Subject: the catch that stops a reel's crank from turning backwards.

It swings on a 3.5 mm pin. That axis is the datum, seen from the crank's side, with z = 0 on the carrier plate. The ratchet wheel's centre is at (−0.3, −16.5). It has ten teeth, with tips at radius 10.7 mm, roots at 9.1 mm and blocking faces undercut by 7°, and lies at z 0.1 to 1.8. It turns clockwise in winding and must be held against anticlockwise torque of 2.2 N m. The blocking face stops at 38° from +x about the wheel's centre. A larger gear turns above z 2.3.

A spring with 0.6 mm wire hooks in at (5.5, −0.5) and presses the catch onto the wheel. To switch it off, a lever's nose pushes at (1.4, 7.4) and turns the catch anticlockwise.

It clicks over every tooth in winding, in greasy salt water. Quantity: 20,000 a year.

Torque of 2.2 N m at about 10 mm radius puts 220 N on the nose. I lay the nose along the wheel's tangent, so this force runs almost straight into the pivot and the arm works as a strut. With the teeth's undercut, the line of force passes about 1.7 mm on the wheel's side of the pin, which draws the nose deeper into the tooth instead of throwing it out.

The plate is 1.5 mm thick and fits between carrier and gear. The nose reaches in to radius 9.25 mm, short of the tooth's root. Its corners are rounded 0.55 mm, which leaves about 0.9 mm of flat contact: 220 / (0.9 × 1.5) = 160 MPa.

Round the 3.65 mm pivot hole is a 7 mm hub. One short arm carries a 1.2 mm eye for the spring, the other is the tail for the lever.

The flat outline can be blanked in one stroke from 420 stainless. The small eye is thinner than the sheet, so it is drilled. Hardening to 48 HRC then protects the nose from wear.

The model, in CadQuery:

```python
"""Dog."""

from math import atan2, cos, degrees, radians, sin
import cadquery as cq


def spot(radius, angle):
    return cq.Vector(radius * cos(radians(angle)), radius * sin(radians(angle)))


PIVOT_HOLE = 3.65
MODULE = 0.8
GEAR_TEETH = 30
PINION_TEETH = 12
GEAR_AT = cq.Vector(-MODULE * (GEAR_TEETH + PINION_TEETH) / 2, 0)
RATCHET_ROOT = 9.1
PAWL_T, PAWL_HUB, EYE_D = 1.5, 3.5, 1.2
DOG_TAIL = cq.Vector(-15.1, 23.9)
DOG_AT = cq.Vector(-16.5, 16.5)
DOG_ANGLE = 38
DOG_EYE = spot(5.5, -5)
pivot = DOG_AT
tail = DOG_TAIL
eye = DOG_EYE
wheel = GEAR_AT
angle = DOG_ANGLE
nose = [(RATCHET_ROOT + 0.15, -0.1), (11.8, 0.2), (13, 12.5), (9.8, 12.5)]


def arm(end, width):
    """A slot from the pivot to end."""
    return (
        cq.Workplane("XY")
        .center(end.x / 2, end.y / 2)
        .slot2D(end.Length + width, width, degrees(atan2(end.y, end.x)))
        .extrude(PAWL_T)
    )


body = (
    cq.Workplane("XY", origin=(wheel - pivot).toTuple())
    .transformed(rotate=(0, 0, angle))
    .polyline(nose)
    .close()
    .extrude(PAWL_T)
    .edges("|Z")
    .fillet(0.55)
)
hub = cq.Workplane("XY").circle(PAWL_HUB).extrude(PAWL_T)
body = body.union(hub).union(arm(tail - pivot, 3)).union(arm(eye, 4))

holes = (
    cq.Workplane("XY")
    .circle(PIVOT_HOLE / 2)
    .moveTo(eye.x, eye.y)
    .circle(EYE_D / 2)
    .extrude(PAWL_T)
)

result = body.cut(holes)
```
